We ship spectacles with plain demonstration lenses, which an optician later replaces. This is the lens for the +x side; 20,000 a year.

It sits in a plastic rim that is warmed for fitting, and must then stay put without glue, neither rattling nor turning. The rim's opening is a smooth closed curve through these points (x from the frame's middle, y from the lens centre line, mm):
9.7,5.1; 10.9,9.9; 14.9,14.2; 21.7,17.7; 28.5,19.4; 36.2,20; 45,19.3; 51.8,17.7; 55.9,15.6; 59.1,11.7; 60.3,6.2; 59.2,-0.5; 56.6,-6; 51.9,-12.2; 45.1,-17.6; 36.7,-20.1; 28.9,-19.7; 20.9,-16.5; 15,-10.9; 11.4,-4.2; 10.1,0.3.

A V-groove, 0.6 mm deep at 110 degrees, runs round it. The groove's middle lies 1.9 mm under the rim's face, a sphere of 131 mm radius centred at x = 20, y = 0. No optical power is wanted.

Clear acrylic, injection moulded, suits a lens that only has to look right until it is replaced. Both faces are spheres about the rim's own centre, 2 mm apart. The wall is then even, which moulds well and has practically no power.

The edge carries a 110 degree ridge to match the groove. At its root the ridge is 1.7 mm wide, so a 1.5 mm lens couldn't hold it. Its crest is blunted to a 0.3 mm land, which keeps it about 0.1 mm off the groove's bottom, so the flanks do the seating. The land also gives the mould its parting line.

The whole outline is set 0.05 mm outward. The cooled rim stays stretched by about 0.3 mm round its length and grips the lens. The sloping flank is the lead-in when it is pushed into the warm rim, and the outline's shape stops it turning.

CAD program (CadQuery, mm):

```python
"""Lens right."""

from math import radians, sqrt, tan
import cadquery as cq

OPENING = [(9.7, 5.1), (10.9, 9.9), (14.9, 14.2), (21.7, 17.7), (28.5, 19.4), (36.2, 20), (45, 19.3), (51.8, 17.7), (55.9, 15.6),
           (59.1, 11.7), (60.3, 6.2), (59.2, -0.5), (56.6, -6), (51.9, -12.2), (45.1, -17.6), (36.7, -20.1), (28.9, -19.7), (20.9, -16.5),
           (15, -10.9), (11.4, -4.2), (10.1, 0.3)]
CURVE_R, CURVE_X = 131, 20  # base 4; each rim's sphere is centred off the middle
FRONT_DEPTH = 15
GROOVE_D, GROOVE_ANGLE, GROOVE_AT = 0.6, 110, 1.9  # takes an optician's standard V-bevel
LENS_T, LENS_LAND = 2, 0.3  # plano demonstration lens
LENS_OVER = 0.05  # all round, 0.3 in circumference: the warmed rim is stretched over the lens and grips it


def sphere_z(x, y, depth=0):
    """Height of the sphere that lies so deep under the front's face."""
    return sqrt((CURVE_R - depth) ** 2 - (abs(x) - CURVE_X) ** 2 - y ** 2) - CURVE_R


CENTRE = (CURVE_X, 0, -CURVE_R)
GROOVE_HALF = GROOVE_D * tan(radians(GROOVE_ANGLE / 2))


def opening(outward=0, count=72):
    """Points round the lens opening, set outward by so much."""
    edge = cq.Edge.makeSpline([cq.Vector(x, y, 0) for x, y in OPENING], periodic=True)
    return [edge.positionAt(k / count) + cq.Vector(0, 0, 1).cross(edge.tangentAt(k / count)) * outward for k in range(count)]


def bevelled_plug(over, land):
    """The opening with the V of its groove, right through the front; a land blunts the V."""
    wall, ridge = opening(over), opening(GROOVE_D * (1 - land / 2 / GROOVE_HALF) + over)
    middle = [sphere_z(p.x, p.y, GROOVE_AT) for p in opening(GROOVE_D)]
    steps = [(wall, GROOVE_HALF), (ridge, land / 2), (ridge, -land / 2), (wall, -GROOVE_HALF)]
    rows = [[p + cq.Vector(0, 0, z + rise) for p, z in zip(ring, middle)] for ring, rise in steps]
    rows = [[p + cq.Vector(0, 0, 1) for p in wall], *rows, [p - cq.Vector(0, 0, FRONT_DEPTH) for p in wall]]
    wires = [
        cq.Wire.assembleEdges([cq.Edge.makeSpline(row, periodic=True, parameters=list(range(len(row) + 1)))])
        for row in rows
    ]
    return cq.Workplane(obj=cq.Solid.makeLoft(wires, True))


def ball(depth):
    """The sphere that lies so deep under the front's face, with its poles and seam out of the way."""
    return cq.Workplane("XZ", origin=CENTRE).sphere(CURVE_R - depth)


def make_lens_right():
    return (
        bevelled_plug(LENS_OVER, LENS_LAND)
        .intersect(ball(GROOVE_AT - LENS_T / 2))
        .cut(ball(GROOVE_AT + LENS_T / 2))
    )


result = make_lens_right()
```
